Need: the soft middle layer of a washable wiping pad for a window robot, 30,000 a year for the robots themselves.

The pad rings a vacuum chamber and must press its cloth evenly on the glass while holding back 3 kPa. It is sewn between a 2 mm microfibre cloth and a 1.5 mm loop fabric cut to the same outline. The space from glass to carrier is 7 mm, and the pad is pressed with 42 N. The carrier floats on springs, 1.5 mm up and down from there.

All positions are from the robot's centre. The chamber wall measures 194 x 160 with corner radius 10. The body's edge is at 120 on every side, and overlock stitching adds up to 3.4 outside the cut edge. Corner rollers 20 across stand at ±112, ±112 and move 2.5 inward. The inner edge and the corner edges get a binding tape 1 mm thick. It works wet and is washed by hand.

A 4 mm sheet brings the three layers to 7.5 mm in a 7 mm space. The foam must have closed cells, because open ones would let air through to the chamber. The ring covers about 20,000 mm², so 42 N makes only 2.1 kPa. Soft closed-cell sponge takes 14 kPa or more to give a quarter of its thickness, 1 mm, so here it gives at most about 0.15 mm. The carrier therefore rides up to 0.5 mm higher, well inside its 1.5 mm of float, and the float lets it settle level, which keeps the cloth on the glass.

The piece is flat, and a steel-rule die cuts outline and opening together. The outline is 233 mm square: its edge at 116.5 mm leaves room for the stitching inside the body's 120 mm.

The opening of 198.4 x 164.4 mm stands 2.2 mm off the chamber wall, or 1.2 mm after binding. The corners are notched back to 96 mm, so a bound edge stays 2.5 mm from a roller that is pushed in. Notch corners have a 14.5 mm radius, which binding tape can follow.

The model, in FreeCAD:

```python
"""Pad foam."""

import math

import FreeCAD as App
import Part
from FreeCAD import Vector

TRAY = (194, 160, 10)
CARRIER_NOTCH = 98.5
NOTCH_R = 12
PAD_HALF, PAD_NOTCH, PAD_LAYERS = 116.5, 96, (2, 4, 1.5)  # cloth, foam, loop backing
PAD_GAP = 2.2
CORNERS = {"front left": (-1, -1), "front right": (1, -1), "rear right": (1, 1), "rear left": (-1, 1)}


def four(x, y):
    return [(s * x, t * y) for s, t in CORNERS.values()]


def grown(size, by):
    return size[0] + 2 * by, size[1] + 2 * by, size[2] + by


def cornered(corners):
    """An outline through square corners (x, y, radius)."""
    points = [Vector(x, y, 0) for x, y, _ in corners]
    bends = []
    for i, (_, _, radius) in enumerate(corners):
        point = points[i]
        back = (points[i - 1] - point).normalize()
        ahead = (points[(i + 1) % len(points)] - point).normalize()
        middle = point + (back + ahead) * (radius * (1 - math.sqrt(0.5)))
        bends.append((point + back * radius, middle, point + ahead * radius))
    edges = []
    for i, (start, middle, end) in enumerate(bends):
        edges.append(Part.LineSegment(bends[i - 1][2], start).toShape())
        edges.append(Part.Arc(start, middle, end).toShape())
    return Part.Face(Part.Wire(edges))


def rule(width, length, radius):
    return [(x, y, radius) for x, y in four(width / 2, length / 2)]


def notched(half, notch, radius):
    corner = [(half, notch, 1), (notch, notch, radius), (notch, half, 1)]
    return [(c * x - s * y, s * x + c * y, r) for c, s in ((1, 0), (0, 1), (-1, 0), (0, -1)) for x, y, r in corner]


PAD_NOTCH_R = NOTCH_R + CARRIER_NOTCH - PAD_NOTCH
PAD_RULES = [notched(PAD_HALF, PAD_NOTCH, PAD_NOTCH_R), rule(*grown(TRAY, PAD_GAP))]
thickness = PAD_LAYERS[1]

outside, opening = [cornered(line).extrude(Vector(0, 0, thickness)) for line in PAD_RULES]

result = outside.cut(opening)
Part.show(result)
```
